Half of the contacts in an RJ45 jack follow this route, with the datum on the board's front face at the port's centre height and in line with the plug's blade. The tail passes a 0.9 mm hole in the 1.6 mm board, 4.9 mm up and 1.02 mm to the side, and is soldered behind. An insulator grips the first 2.5 mm ahead of the board. Between 11 and 13 mm ahead, the contact must shift sideways into line with the blade, while its neighbours, whose legs fill the space from 6.45 mm up, cross the other way. It then returns to a free end 6.8 mm ahead, in a guide slot 0.58 mm wide with its floor 0.45 mm up. The jack's front wall begins 15.5 mm ahead. A plug lifts the end by up to 1.25 mm and must feel at least 1 N. Current is 1.5 A; 1.92 million are needed a year.

A hairpin fits this route: up from the board, round, and back down to the guide slot at 20 degrees. It is drawn as it sits there; the die must leave its arm 0.5 degrees more open, so that the end already presses on the slot's floor without a plug. It is phosphor bronze of spring temper, stamped in a progressive die and plated with gold over nickel. The section of 0.48 x 0.5 mm leaves 0.05 mm on each side in the slot and carries 1.5 / 0.24 = 6.3 A/mm².

The spring needs length. If the leg ran straight up from its hole, the arm would have only 5.2 mm of straight length after the turn. So the leg steps up by 0.8 mm just past the insulator, to 5.7 mm, and the arm gets 7.6 mm. That still leaves 0.5 mm to the neighbours that cross above.

The turn has a radius of 1.25 mm, 2.5 times the thickness, and ends 15.0 mm ahead of the board, inside the front wall. I estimate 1.1 N or more on the plug, at up to 650 MPa against a yield of 700, so force and set are to be tested.

The part in CadQuery (millimetres):

```python
"""Low spring contact, as it sits in its guide slot. Free, its arm stands 0.5 degrees more open."""

from math import cos, radians, tan
import cadquery as cq

BOARD_T = 1.6
TAIL = BOARD_T + 1.2  # length of all tails
PIN_PITCH = 1.02
COMB_FLOOR = 0.45
SPRING_W, SPRING_T, SPRING_TIP = 0.48, 0.5, 6.8
SPRING_SLOPE = 20  # degrees, as it sits on the comb
LOW = 5.7
LOW_R = 1.25
CROSS_Z, CROSS_L = 11, 2  # here the legs move a pitch sideways, so that 3 crosses 2, 5 crosses 4 and 7 crosses 6: the crosstalk changes sign
LOW_TAIL, STEP_Z, STEP_ANGLE = 4.9, 3.4, 35  # the low legs step down to their row of tails


def spring_path(leg, tail):
    """Corners of a hairpin spring's middle line in y and z: from its tail up to the crossing, and from there on to its tip."""
    tip = COMB_FLOOR + SPRING_T / 2 * cos(radians(SPRING_SLOPE))
    apex = SPRING_TIP + (leg - tip) / tan(radians(SPRING_SLOPE))
    step = [(tail, STEP_Z), (leg, STEP_Z + (leg - tail) / tan(radians(STEP_ANGLE)))] if tail != leg else []
    return [(tail, -TAIL), *step, (leg, CROSS_Z)], [(leg, CROSS_Z + CROSS_L), (leg, apex), (tip, SPRING_TIP)]


leg = LOW
tail = LOW_TAIL
radius = LOW_R
shift = PIN_PITCH

spring = cq.Workplane("XY")
for x, corners in zip((shift, 0), spring_path(leg, tail)):
    path = cq.Wire.makePolygon([cq.Vector(x, y, z) for y, z in corners])
    if len(corners) > 2:
        path = path.fillet(radius)
    y, z = corners[0]
    spring = spring.add(
        cq.Workplane("XY", origin=(x, y, z)).rect(SPRING_W, SPRING_T).sweep(path)
    )

crossing = (
    cq.Workplane("XY", origin=(shift, leg, CROSS_Z))
    .rect(SPRING_W, SPRING_T)
    .workplane(offset=CROSS_L)
    .center(-shift, 0)
    .rect(SPRING_W, SPRING_T)
    .loft(ruled=True)
)

result = spring.add(crossing).combine()
```
